- Covers the computer and the flight controller on a drone's top deck against knocks and splashes.
- Datum: the deck's surface, at the hub's centre; y to the rear.
- Computer: 76 x 52 mm, 34 mm high, centred at y = -34; gives off 10 W. Its two screw ears, 2.5 mm high, reach y = 1 at x = 33 and y = -69 at x = -33.
- Flight controller: 54 x 39 mm, 20 mm high with its pad, centred at y = 40.
- Leads come in from the front and up through the deck.
- Deck: M3 nuts at x ±36.5, y 6 and 46. Screws are 6 mm long and go in from above.
- Room: switch cases leave x from -44 to 43; a camera's foot ends at y = -76.
- Load: propeller wash and handling only.
- 25 a year, white like the other covers.

Width is the tight direction: a 76 mm computer between cases 87 mm apart. At 84 mm outside and 2 mm of wall, the hood leaves 2 mm beside the computer and at least 1 mm to the cases. It is 127 mm long and 41 mm high, with 5 mm of air over the computer.

The front is open up to 36 mm, so leads pass, and the rear up to 4 mm. Air flows through both and carries off the 10 W. A 5 mm lip at the top of the front keeps the edge stiff. The openings also let driven rain in. The front one must stay open for the leads, so the aircraft doesn't fly in rain. The hood misses its splash cover at the front, where the computer's face stands 2 mm inside the opening: before the first flight, each plug in that face must be wrapped in self-fusing silicone tape and each empty socket closed with a rubber cap. At the rear no lead needs an opening, and one like the front's, 80 mm wide and 36 mm high, would bare the whole back of the flight controller. So a 2 mm wall reaches down to 4 mm above the deck, level with the controller's underside on its pad. The rear end is at y = 65, which keeps the wall 3.5 mm from the controller. The gap below the wall leaves 80 x 4 = 320 mm² for air, slightly more than the 300 mm² that the computer leaves free at the front.

The screws are only 6 mm long, so they sit at the bottom of deep wells on a 2.5 mm floor. The wells' tubes stand behind the computer and beside the controller, and merge with the side walls.

Printing in PA12 makes wells and shell in one piece without a mould; white paint finishes it.

The part in CadQuery (millimetres):

```python
"""Hood."""

import cadquery as cq

M3_CLEAR = 3.4
WELL_D, WELL_BOSS_D, WELL_FLOOR = 6.5, 9.5, 2.5  # the hood is screwed down from above
HOOD_W, HOOD_FRONT, HOOD_REAR, HOOD_H = 84, -62, 65, 41
REAR_GAP = 4  # air leaves under the rear wall, which ends level with the flight controller's underside
HOOD_SCREWS = [(x, y) for x in (-36.5, 36.5) for y in (6, 46)]


def block(width, start, end, top, radius):
    """A block from y start to end, standing on z = 0, with its upper long edges rounded."""
    return (
        cq.Workplane("XY", origin=(0, start, 0))
        .box(width, end - start, top, centered=(True, False, False))
        .edges("|Y and >Z")
        .fillet(radius)
    )


hood = block(HOOD_W, HOOD_FRONT, HOOD_REAR, HOOD_H, 4)
for top, start, end in ((HOOD_H - 2, HOOD_FRONT + 2, HOOD_REAR - 2), (HOOD_H - 5, HOOD_FRONT, 0), (REAR_GAP, 0, HOOD_REAR)):  # room, front opening, rear gap
    hood = hood.cut(block(HOOD_W - 4, start, end, top, 2))

bosses = cq.Workplane("XY").pushPoints(HOOD_SCREWS).circle(WELL_BOSS_D / 2).extrude(HOOD_H - 2)

result = (
    hood.union(bosses)
    .faces(">Z")
    .workplane(origin=(0, 0, HOOD_H))
    .pushPoints(HOOD_SCREWS)
    .cboreHole(M3_CLEAR, WELL_D, HOOD_H - WELL_FLOOR)
)
```
